A robot vacuum cleaner is started with two touch keys and shows its state with one light; this part is the surface that the finger meets. It sits in a round-ended opening of 60.2 x 22.2 mm in the lid and rests on the deck below, 2 mm under the lid's top. From the panel's centre, the deck has a rectangular hole of 50 x 15, whose lower edge, 7 below the seat, measures 50.15 x 15.15 and can be gripped. A circuit board of 44 x 12 x 1 is stuck to the panel's underside, with electrodes 13 to either side of the centre and the light in the middle. The panel goes in from above by hand, without tools, and bears finger pushes in a dusty room. 100,000 are needed a year.

The panel has to fill the lid's opening, hold itself and let light through. I mould it in white ABS, 59 x 21 with round ends, which leaves 0.6 all round. It is 2 thick, so its top is level with the lid's, and the top edge is rounded by 0.5.

Over the light a 5 mm blind hole leaves a skin of 0.8, which glows without a separate lens. Two ribs, 12.6 apart inside, take the board between them, and their outer faces centre the panel in the deck's hole with 0.1 to spare on each side.

One hook at each end grips the lower edge, 7 down, by just under 0.5. The hooks are 1.25 thick and bend 0.55 on the way in: 1.5 × 1.25 × 0.55 / 7² = 2.1 % strain, which ABS bears for a single fitting. Their barbs need two small slides in the mould.

CAD program (build123d, mm):

```python
"""Key panel. X and Y start at its centre; Z is the height above the floor, so the seat on the deck is at 70."""

from math import radians, tan
from build123d import *

DRAFT = 0.6
DECK_Z = 70.0
TOP_Z = 72.0
PANEL_L = 59.0
PANEL_W = 21.0
PANEL_HOLE_L, PANEL_HOLE_W, PANEL_CATCH_Z = 50.0, 15.0, 63.0
LAMP_D = 5.0
LAMP_SKIN = 0.8


def lean(height, angle=DRAFT):
    return height * tan(radians(angle))


class Pad(BasePartObject):
    """A sketch, extruded with draft."""

    def __init__(self, sketch, z0, z1, draft=DRAFT, mode=Mode.ADD):
        solids = [Solid.extrude(face.moved(Pos(0, 0, z0)), (0, 0, z1 - z0)) for face in sketch.faces()]
        if draft:
            root = Plane((0, 0, z0), z_dir=(0, 0, z1 - z0))
            solids = [s.draft([f for f in s.faces() if abs(f.normal_at().Z) < 0.5], root, draft) for s in solids]
        super().__init__(Compound(solids), mode=mode)


class Post(BasePartObject):
    """A round boss, pin or hole."""

    def __init__(self, d, z0, z1, draft=DRAFT, mode=Mode.ADD):
        root, height = Plane((0, 0, z0), x_dir=(1, 0, 0), z_dir=(0, 0, z1 - z0)), abs(z1 - z0)
        solid = Solid.make_cone(d / 2, d / 2 - lean(height, draft), height, root) if draft else Solid.make_cylinder(d / 2, height, root)
        super().__init__(solid, mode=mode)


class Bore(Post):
    """A plain hole, left by a straight core pin."""

    def __init__(self, d, z0, z1):
        super().__init__(d, z0, z1, 0, Mode.SUBTRACT)


class Block(Pad):
    """A rib, lug or pocket, x by y, with corners of radius r."""

    def __init__(self, x, y, z0, z1, r=0.0, draft=DRAFT, mode=Mode.ADD):
        super().__init__(oblong(x, y, r), z0, z1, draft, mode)


class Prism(BasePartObject):
    """A section (x, z), extruded along Y about its middle."""

    def __init__(self, section, width, mode=Mode.ADD):
        super().__init__(Solid.extrude(Plane.XZ.offset(width / 2) * outline(section).face(), (0, width, 0)), mode=mode)


def outline(points):
    with BuildSketch() as sketch:
        Polygon(*[p[:2] for p in points], align=None)
        for x, y, r in (p for p in points if len(p) > 2):
            fillet(sketch.vertices().sort_by_distance((x, y, 0))[0], r)
    return sketch.sketch


def oblong(x, y, r=0.0):
    with BuildSketch() as sketch:
        if r >= y / 2:
            SlotOverall(x, y)
        elif r:
            RectangleRounded(x, y, r)
        else:
            Rectangle(x, y)
    return sketch.sketch


reach = PANEL_HOLE_L / 2
with BuildPart() as panel:
    Block(PANEL_L, PANEL_W, DECK_Z, TOP_Z, PANEL_W, 0)
    fillet(panel.faces().sort_by(Axis.Z)[-1].edges(), 0.5)
    Bore(LAMP_D, DECK_Z, TOP_Z - LAMP_SKIN)  # the status light glows through this skin
    # Locating ribs and two hooks
    with Locations((0, PANEL_HOLE_W / 2 - 0.65), (0, 0.65 - PANEL_HOLE_W / 2)):
        Block(36, 1.1, DECK_Z, DECK_Z - 2.5, draft=0)
    with PolarLocations(0, 2):
        Prism([(reach - 1.4, DECK_Z), (reach - 0.15, DECK_Z), (reach - 0.15, PANEL_CATCH_Z), (reach + 0.55, PANEL_CATCH_Z), (reach + 0.55, PANEL_CATCH_Z - 0.5), (reach - 0.3, PANEL_CATCH_Z - 2.3), (reach - 1.25, PANEL_CATCH_Z - 2.3)], 2.9)

result = panel.part
```
